In a heat press's arm, an M24 spindle sets the head's height and passes 5 kN upward into this part. It sits between two side plates 107 mm apart. From the spindle's axis, a shoulder screw with an M10 thread 16 mm long enters from each side, 11.3 mm behind; these are the pins on which two links push with 3.5 kN each. An M8 screw on each side, 14 mm in front and 1 mm lower, stops the part from turning. Above the pins there is 18 mm of height, below them 24 mm. Four wires of 1.6 mm must get past from rear to front. 400 pieces a year are needed.

The force enters by the spindle and leaves by the two pins, so one solid block takes both and no weld lies between them. I saw it from 60 x 25 mm flat bar in S235, mill the ends, drill and tap it, and zinc-plate it.

The length is 106.6 mm, which leaves 0.2 mm a side between the plates. The 25 mm height gives the M24 thread about eight pitches. At 5 kN, with half of the 22 mm pitch cylinder counted, the thread shears at about 6 MPa.

The M10 threads are 19 mm deep for a 16 mm screw, and the M8 threads 14 mm. The wires run through an 8 mm hole from rear to front, 21 mm to one side of the spindle. There it keeps 5 mm of metal to the M24 thread and nearly 5 mm to the end of the M10 drilling.

CAD program (FreeCAD, mm):

```python
"""Nut block. The origin is on the spindle's axis at the block's underside, 12 mm below the pins; x runs to the front.
Heights in the constants are those in the press, where the underside lies at BLOCK_Z."""

from math import cos, radians, sin
import FreeCAD as App
import Part
from FreeCAD import Vector

SIDES = (-1, 1)
PITCH = {3: 0.5, 4: 0.7, 5: 0.8, 6: 1, 8: 1.25, 10: 1.5, 12: 1.75, 16: 2, 24: 3}  # ISO metric coarse


def step(point, length, angle):
    return point[0] + length * cos(radians(angle)), point[1] + length * sin(radians(angle))


TOP_PIVOT = (-257, 572)
CRANK = 168
CRANK_ANGLE = -37.5
LINK = 149
SHORT_OF_STRAIGHT = 3.5
KNEE = step(TOP_PIVOT, CRANK, CRANK_ANGLE)
PIN = step(KNEE, LINK, CRANK_ANGLE - SHORT_OF_STRAIGHT)
LEVER_T = 6
GAP = 1.5
FRAME_Y = 86
PLATE_T = 8
INNER_Y = FRAME_Y - PLATE_T
LEVER_Y = INNER_Y - GAP - LEVER_T / 2
LINK_Y = LEVER_Y - GAP - LEVER_T
ARM_Y = LINK_Y - LEVER_T / 2 - GAP
ARM_IN = ARM_Y - PLATE_T
BLOCK_SCREW = (14, 371)
BLOCK, BLOCK_X, BLOCK_Z, BLOCK_THREADS = (60, 2 * ARM_IN - 0.4, 25), -2, 360, [(10, 19, PIN), (8, 14, BLOCK_SCREW)]
WIREWAY, WIREWAY_D = (-21, 377), 8  # (y, z), through the nut block
SPINDLE_D = 24


def tapped(body, d, depth, x, z):
    """Blind threads, with the tap drill three pitches deeper."""
    for s in SIDES:
        start, inward = Vector(x, s * BLOCK[1] / 2, z), Vector(0, -s, 0)
        body = body.cut(Part.makeCylinder(d / 2, depth, start, inward))
        body = body.cut(Part.makeCylinder((d - PITCH[d]) / 2, depth + 3 * PITCH[d], start, inward))
    return body


block = Part.makeBox(*BLOCK, Vector(BLOCK_X - BLOCK[0] / 2, -BLOCK[1] / 2, 0))
block = block.cut(Part.makeCylinder(SPINDLE_D / 2, BLOCK[2] + 2, Vector(0, 0, -1)))
block = block.cut(
    Part.makeCylinder(
        WIREWAY_D / 2,
        2 * BLOCK[0],
        Vector(BLOCK_X - BLOCK[0], WIREWAY[0], WIREWAY[1] - BLOCK_Z),
        Vector(1, 0, 0),
    )
)
for d, depth, (x, z) in BLOCK_THREADS:
    block = tapped(block, d, depth, x, z - BLOCK_Z)

result = block
Part.show(result)
```
